At each end of a mobile robot, the 8 mm floor plate runs on past a cross wall and carries the steered wheels. Two small braces per end must stop the plate from bending up there. 240 are needed a year.

Positions from the robot's middle and the plate's top:
- The cross wall's outer face is at y = 293. It is 3 mm steel with cable windows from z = 90 to 194, at x = 0 to 100 and x = 130 to 240.
- The wheel axes are at x = ±240, up to y = 381.
- Side walls of 3 mm steel, welded to the plate at x = ±302, run on past the cross wall to y = 418. At the cross wall they stand upright to z = 146.
- Gear cases fill the space from x = 145 outward.
- A fan hangs beyond y = 445.
- Worst load at one wheel axis: 1,600 N upward and, with the wheel turned, 1,600 N lengthwise at the ground, 306 mm below the plate's top. Assume that one brace takes all of it.
- Damp, behind a cover.

The brace works as a short cantilever from the cross wall, so it should be deep at the wall and can taper outward. I cut it from 3 mm S355 by laser, flat, with no bends.

It stands at x = 115, on the 30 mm strip between the windows, so its full 104 mm height can be welded to solid sheet. The upward 1,600 N, 88 mm from the wall, gives 141 Nm, and the lengthwise one, 358 mm below the rib's middle, 573 Nm. At the wall, on a section 3 by 104, the two make 132 MPa, even without the plate's help, and S355 takes that. The cross wall doesn't: about the plate's top the load makes 630 Nm, or 6 kN at the rib's upper end, and that would bend 3 mm sheet out of its plane. So one brace can't take all of the load, as the brief assumes, and the rib misses that need. A thicker rib wouldn't help, as it is the sheet behind it that gives. In the frame it shares the load with the side wall, which runs on past the cross wall and, 146 mm high there, would take the whole load at 70 MPa; at the wheel axis, where it is still 79 mm high, at 180 MPa. What must change is the load case: whoever set it must agree to count the side wall in, and the 62 mm of plate between the wheel axis and that wall must then be checked too.

From the cross wall the rib's top edge slopes down to 14 mm at y = 436, which stays short of the fan. Out there the rib is too low to take the load alone, and relies on the plate, to which it is stitch-welded, to share the bending. A tab 40 mm long reaches 5 mm into a slot in the floor plate. It places the rib for welding, and the slot is then plug-welded. Paint on the welded frame keeps the damp off.

The part in FreeCAD (millimetres):

```python
"""Rib. Heights are from the ground, so the plate's top is at 306. It is drawn at x = 0 and stands at x = 115."""

import FreeCAD as App
import Part
from FreeCAD import Vector

FLOOR_Z = 298
FLOOR_T = 8
SHEET_T = 3
FLOOR_TOP = FLOOR_Z + FLOOR_T
BULKHEAD_Y = 290
TAB_L = 40
TAB_H = 5
RIB_TAB = 370
RIB = [(BULKHEAD_Y + SHEET_T, FLOOR_TOP), (436, FLOOR_TOP), (436, 320), (308, 410), (BULKHEAD_Y + SHEET_T, 410)]


def plate(points):
    """A sheet with the given (y, z) outline, centred on x = 0."""
    corners = [Vector(-SHEET_T / 2, y, z) for y, z in points]
    face = Part.Face(Part.makePolygon(corners + corners[:1]))
    return face.extrude(Vector(SHEET_T, 0, 0))


def tabbed(points, tabs):
    """An outline that stands on the floor plate, with tabs into it."""
    shape = plate(points)
    for along in tabs:
        corner = Vector(-SHEET_T / 2, along - TAB_L / 2, FLOOR_TOP - TAB_H)
        shape = shape.fuse(Part.makeBox(SHEET_T, TAB_L, 2 * TAB_H, corner))
    return shape.removeSplitter()


rib = tabbed(RIB, [RIB_TAB])

result = rib
Part.show(result)
```
